The pilot of a spraying drone reads its state from a lamp in the rear wall of the body. Design the window in front of that lamp.

- The opening is a trapezium, 18 mm wide at the foot, 28 mm at the top and 24 mm high, through a wall that thins from 2.4 mm at the foot to 1.7 mm at the top, its outside leaning in 1 degree. It is open at the top, so the window can be slid in from above before the cover closes it. Under the cover a foam seal, 1.6 mm thick and pressed to 1.1 mm, runs along the wall's top edge and across the window.
- The lamp module is 22 mm wide, 18 mm high and 7 mm deep. It is fixed to the back of the window, its centre 11 mm above the opening's foot, and has no other support.
- The light must show in daylight, also from the side.
- Rain, spray and a daily hosing reach the outside; none may pass.
- 3,000 are needed a year.

The window has to pass light, take knocks and hold the lamp, so it is moulded in clear polycarbonate.

Its body fills the opening with 0.05 mm of room a side, enough for glue. It is 2.5 mm deep, so the glue has the wall's full thickness to seal on, 2.4 mm at the foot and 1.7 mm at the top. Along the top there is no wall to glue to; there the cover's foam seal presses on the window's edge, still squeezed by 0.45 mm. Outside the window stands 2.1 mm proud at the foot and 2.6 mm at the top, as the wall leans in. The outer 2 mm have edges that lean in 40 degrees and let light out sideways.

From behind it is hollowed 2.5 mm deep. That leaves a front 2 mm thick and a frame 2 mm wide, so the moulding is even and sinks little. Over most of its height the lamp is wider than the hollow, so it rests on the frame at both sides and is glued there.

The part in OpenSCAD (millimetres):

```openscad
// Lamp window. z points out of the body from the inside of its wall at the opening's foot, y up; that foot lies at y = 8.

$fn = 96;

BODY_TOP = 32;
BODY_WALL = 2.5;
WINDOW = [[-9, 8], [9, 8], [14, BODY_TOP], [-14, BODY_TOP]];
eps = 0.01;

function inward(a, b) = [a.y - b.y, b.x - a.x] / norm(b - a);

// An anticlockwise outline with each side moved inward.
function inset(points, by) =
    let (count = len(points))
    [for (i = [0 : count - 1])
        let (
            a = points[(i + count - 1) % count],
            b = points[i],
            c = points[(i + 1) % count],
            n = inward(a, b),
            m = inward(b, c)
        )
        b + (n + m) * by / (1 + n * m)];

// An extruded outline, with its sides leaning in by slope degrees.
module pad(points, height, slope = 0) {
    count = len(points);
    top = inset(points, height * tan(slope));
    polyhedron(
        points = concat(
            [for (p = points) [p.x, p.y, 0]],
            [for (p = top) [p.x, p.y, height]]
        ),
        faces = concat(
            [[for (i = [0 : count - 1]) i]],
            [[for (i = [count - 1 : -1 : 0]) count + i]],
            [for (i = [0 : count - 1]) [i, count + i, count + (i + 1) % count]],
            [for (i = [0 : count - 1]) [i, count + (i + 1) % count, (i + 1) % count]]
        )
    );
}

difference() {
    union() {
        pad(inset(WINDOW, 0.05), BODY_WALL);
        translate([0, 0, BODY_WALL])
            pad(inset(WINDOW, 0.05), 2, 40);
    }
    translate([0, 0, -eps])
        pad(inset(WINDOW, 2 - eps * tan(5)), BODY_WALL + eps, 5);
}
```
